At the outer side of a belt conveyor a drum shaft ends inside its bearing holder, and this part closes the holder so that nobody touches the turning shaft and dust stays off the bearing. The holder's flat outer face has a 38 mm opening round the shaft's axis and two M6 threads on a level line through it, 33 mm to each side; the face is 60 mm high, ends 42 mm from the axis on one side with corners rounded to 26 mm, and meets an 8 mm high step 45 mm from the axis on the other. The shaft's end turns at 27 rpm, 0.9 mm behind the face; the part carries no load, and 40 a year are needed.

Since the shaft ends 0.9 mm behind the holder's face, a flat plate clears it, with no dome or fold. It is laser-cut from 2 mm stainless sheet and tumbled: 40 a year don't pay for a press tool, and the cut edges need no coating against rust.

- **Outline:** 84 x 52 mm with fully rounded ends. It reaches 42 mm each way, level with the holder's nose on one side and 3 mm short of the step on the other. The round ends stay within the holder's rounded corners, so nothing overhangs.
- **Cover:** the plate laps 7 mm over the opening above and below, which keeps the dust path long.
- **Holes:** two of 6.6 mm, 66 mm apart, for the M6 threads. The plate is symmetrical and can't be fitted the wrong way round.

The part in build123d (millimetres):

```python
"""Bearing cover."""

from build123d import *

HOLDER_NOSE = 42
FLANGE_SCREW_Y = 33
BEARING_COVER_W = 52
SHELF_T = 2
CLEARANCE = {3: 3.4, 4: 4.5, 5: 5.5, 6: 6.6, 8: 9, 10: 11}
CUT = Mode.SUBTRACT

with BuildPart() as part:
    with BuildSketch():
        SlotOverall(2 * HOLDER_NOSE, BEARING_COVER_W)
        with GridLocations(2 * FLANGE_SCREW_Y, 0, 2, 1):
            Circle(CLEARANCE[6] / 2, mode=CUT)
    extrude(amount=SHELF_T)

result = part.part
```
